- Purpose: a fixed wall between hub and bore of a vane actuator. It divides the chamber and takes the blows at the ends of the swing.
- Datum: shaft axis and chamber's middle; the wall is centred on +x.
- Room: 54 mm bore, 20 mm turning hub, 40 mm length, R2 corners.
- Held from outside by M5 screws at (y, z) = (-6, 9) and (6, -9), tightened to 5 N m; their tips reach x = 17.7. Guide pins, 4 x 10 mm, enter 4.4 mm holes, 4.2 mm deep, in the end walls at x = 21: y = 5.5 in the wall at z = 20, y = -5.5 in the wall at z = -20.
- Air arrives through 3 mm holes in the bore at (7, 9) and (-7, -9), and must leave on its own side.
- A rubber frame, 2 mm thick, lies at y = 0. Its inside spans x = 12 to 25, z = ±18.
- The vane, 8 mm thick over its rubber, must be able to swing 270 degrees. For 180 degrees, a resin stop slides in along each side and must stay put.
- Load: 28 N m about the axis, estimated.
- Castings: 7 mm thick at most.
- 20,000 a year.

The flanks stand at 45 degrees to the middle, each set in by 4 mm, half the vane's thickness over its rubber. That gives the 270 degrees.

The piece is a pressure die casting in A380. Pockets from the hub side core it out to a 5 mm spine, a back and bosses for screws and pins. The air channels, 5 mm wide, are cast from the back, and one opens on each flank.

Cast solid, the bosses would be 9 to 10 mm thick at the screws and 8.5 mm at the pins, which misses the 7 mm limit by up to 3 mm. So the die has core pins for these holes, 4.2 mm for the screws from the back and 3.8 mm for the guide pins, on slides, from the ends. These are the sizes at the mouth: the core pins taper inward by 0.5 degrees a side so that they draw, and the holes are then drilled to size.

The thickest wall beside these holes runs across the spine, to the air channel or pocket on its other side. Measured from y = 0 both ways, it is 4.00 + 2.91 = 6.91 mm at the foot of a screw hole and 3.67 + 3.17 = 6.84 mm at a guide pin's. A 5.5 mm spine would make it 7.16 mm at the screws.

The screws pull the back onto the bore with about 10 kN. Friction then holds 10,000 x 0.15 x 0.027 = 40 N m, more than the 28 N m blow. The pins only guide, so they don't fight the screws.

Each flank ends in a ridge with a groove behind it. A resin stop can hook in there from the end, and the bore keeps it hooked.

Length is 39.8 mm, which leaves 0.1 mm at each end wall, and the gap to the hub is 0.4 mm. The rubber frame seals these gaps. The frame's groove is milled 2.6 mm wide, which leaves 1.2 mm of the spine on each side.

CAD program (CadQuery, mm):

```python
"""Main stopper."""

from math import cos, radians, sin, tan
import cadquery as cq

POCKET_R = 2
RECESS_DRAFT = 2
POCKET_DRAFT = 3.5
CAST_R = 0.8
LEAD_IN = 0.3
DRILL_POINT = 140
M5 = 5
M5_CORE = 4.2
PORT_Z = 9
STOPPER_SCREW_Y = -6
DOWEL_TIGHT = 3.98
DOWEL_CORE = 3.8
BORE_D, CHAMBER_L, HUB_D = 54, 40, 20
CHAMBER_R = 2  # the round corner between bore and end wall; a chamfer of the same size clears it
VANE_T = 6
SEAL_ROOM = 2
BUMPER_T = 1
STOP_X = VANE_T / 2 + BUMPER_T
FLANK = 45
STOPPER_L, HUB_GAP = 39.8, 0.4
GROOVE_W, GROOVE_R = 2.6, 1
RIDGE_TOP, RIDGE_T, RIDGE_DRAFT, HOOK_Y = 23.8, 1.8, 5, 10  # the ridge that ends each flank, and the groove behind it
CHANNEL_W, SPINE_W = 5, 5  # a spine of 5.5 would leave over 7 mm of metal beside the screw holes
CORE_W, CORE_MIDDLE, CORE_END, CORE_PITCH, CORE_FLOOR = 5, 8.5, 4.5, 15.5, 22.5
STOPPER_THREAD, STOPPER_DRILLED = 10.5, 11.8  # from the crown of its back
PIN_AT, PIN_SEAT, PIN_CORE_FLOOR = (21, 5.5), 6.5, 16.5


def turned(points):
    """A solid of revolution about z through (diameter, z) points."""
    return (cq.Workplane("XZ").polyline([(d / 2, z) for d, z in points]).close()
            .revolve(360, (0, 0, 0), (0, 1, 0)))


def point_length(d, angle=DRILL_POINT):
    return d / 2 / tan(radians(angle / 2))


def blind_hole(d, depth, core, drilled, point=DRILL_POINT):
    """A tapped or reamed hole with its lead-in, down from z = 0."""
    return turned([(0, 0), (d + 2 * LEAD_IN, 0), (d, -LEAD_IN), (d, -depth), (core, -depth),
                   (core, -drilled), (0, -drilled - point_length(core, point))])


def cored(width, length, depth, angle, stock=0):
    """The room that a die's core leaves, from its mouth at x = 0 along +x: drafted, with a round foot, run on through any stock."""
    grow = stock * tan(radians(angle))
    outline = (cq.Sketch().rect(width + 2 * grow, length + 2 * grow)
               .vertices().fillet(POCKET_R + grow))
    return (cq.Workplane("YZ").workplane(offset=-stock)
            .placeSketch(outline).extrude(depth + stock, taper=angle)
            .faces(">X").edges().fillet(CAST_R))


def wedge():
    """What lies between the main stopper's flanks."""
    apex = STOP_X / sin(radians(FLANK))
    x, y = apex + BORE_D * cos(radians(FLANK)), BORE_D * sin(radians(FLANK))
    return (cq.Workplane("XY").workplane(offset=-CHAMBER_L / 2)
            .polyline([(apex, 0), (x, -y), (x, y)]).close().extrude(CHAMBER_L))


def hook():
    """The room over and behind the ridge that ends a flank."""
    ridge = (cq.Location((0, 0, 0), (0, 0, 1), FLANK)
             * cq.Location((RIDGE_TOP, -STOP_X - RIDGE_T, 0))
             * cq.Location((0, 0, 0), (0, 0, 1), 2 * RIDGE_DRAFT))
    tip = cq.Vector(*ridge.toTuple()[0])
    metal = (cq.Workplane("XY").box(BORE_D, BORE_D, 2 * CHAMBER_L, centered=(True, False, True))
             .translate((-BORE_D / 2, 0, 0)).val().moved(ridge))
    room = (cq.Workplane("XY").box(BORE_D, BORE_D, CHAMBER_L, centered=(True, False, True))
            .rotate((0, 0, 0), (0, 0, 1), -RECESS_DRAFT)
            .translate((BORE_D / 2, HOOK_Y, 0))
            .cut(cq.Workplane(obj=metal)))
    room = room.edges("|Z").sort(lambda e: (e.Center() - tip).Length)[1].fillet(CAST_R)
    return room.edges("|Z").sort(lambda e: (e.Center() - tip).Length)[0].fillet(LEAD_IN)


def seal_groove():
    """The seal's groove, all around its floor."""
    floor = (cq.Workplane("XY")
             .box((BORE_D - HUB_D) / 2 - 2 * SEAL_ROOM, 2 * GROOVE_W, CHAMBER_L - 2 * SEAL_ROOM)
             .edges("|Y").fillet(GROOVE_R)
             .translate(((BORE_D + HUB_D) / 4, 0, 0)))
    return cq.Workplane("XY").box(2 * BORE_D, GROOVE_W, 2 * CHAMBER_L).cut(floor)


def air_channels():
    """From each orifice through the main stopper to its flank."""
    channel = (cored(BORE_D / 4, CHANNEL_W, (BORE_D - HUB_D) / 2 + 1, RECESS_DRAFT, 1)
               .rotate((0, 0, 0), (0, 0, 1), 180))
    return [channel.translate((BORE_D / 2, way * (SPINE_W / 2 + BORE_D / 8), way * PORT_Z)) for way in (1, -1)]


def flank_pockets():
    """Core the main stopper out to a spine, a back and the bosses of screws and pins."""
    side = []
    for z, length, floor in ((-CORE_PITCH, CORE_END, CORE_FLOOR), (0, CORE_MIDDLE, CORE_FLOOR), (CORE_PITCH, CORE_END, PIN_CORE_FLOOR)):
        side.append(cored(CORE_W, length, floor - HUB_D / 2, POCKET_DRAFT, 1)
                    .translate((HUB_D / 2, (SPINE_W + CORE_W) / 2, z)))
    return side + [pocket.rotate((0, 0, 0), (1, 0, 0), 180) for pocket in side]


slot = hook()
# The die cores the holes of screws and pins with tapered core pins; here they are drilled to size
screw_hole = turned([(0, 0), (M5, 0), (M5, -STOPPER_THREAD), (M5_CORE, -STOPPER_THREAD),
                     (M5_CORE, -STOPPER_DRILLED), (0, -STOPPER_DRILLED - point_length(M5_CORE))])
screw_hole = screw_hole.rotate((0, 0, 0), (0, 1, 0), 90)
pin_hole = blind_hole(DOWEL_TIGHT, PIN_SEAT, DOWEL_CORE, STOPPER_L / 2 - PORT_Z)  # vents into the air channel
pin_hole = pin_hole.translate((*PIN_AT, STOPPER_L / 2))

stopper = (
    cq.Workplane("XY").cylinder(STOPPER_L, BORE_D / 2)
    .faces("|Z").edges().chamfer(CHAMBER_R)
    .cut(cq.Workplane("XY").cylinder(2 * CHAMBER_L, HUB_D / 2 + HUB_GAP))
    .intersect(wedge())
    .cut(slot)
    .cut(slot.mirror("XZ"))
)
for core in air_channels() + flank_pockets():
    stopper = stopper.cut(core)
stopper = stopper.cut(seal_groove())
for y, z in ((STOPPER_SCREW_Y, PORT_Z), (-STOPPER_SCREW_Y, -PORT_Z)):
    stopper = stopper.cut(screw_hole.translate((BORE_D / 2, y, z)))
stopper = stopper.cut(pin_hole).cut(pin_hole.rotate((0, 0, 0), (1, 0, 0), 180))

result = stopper
```
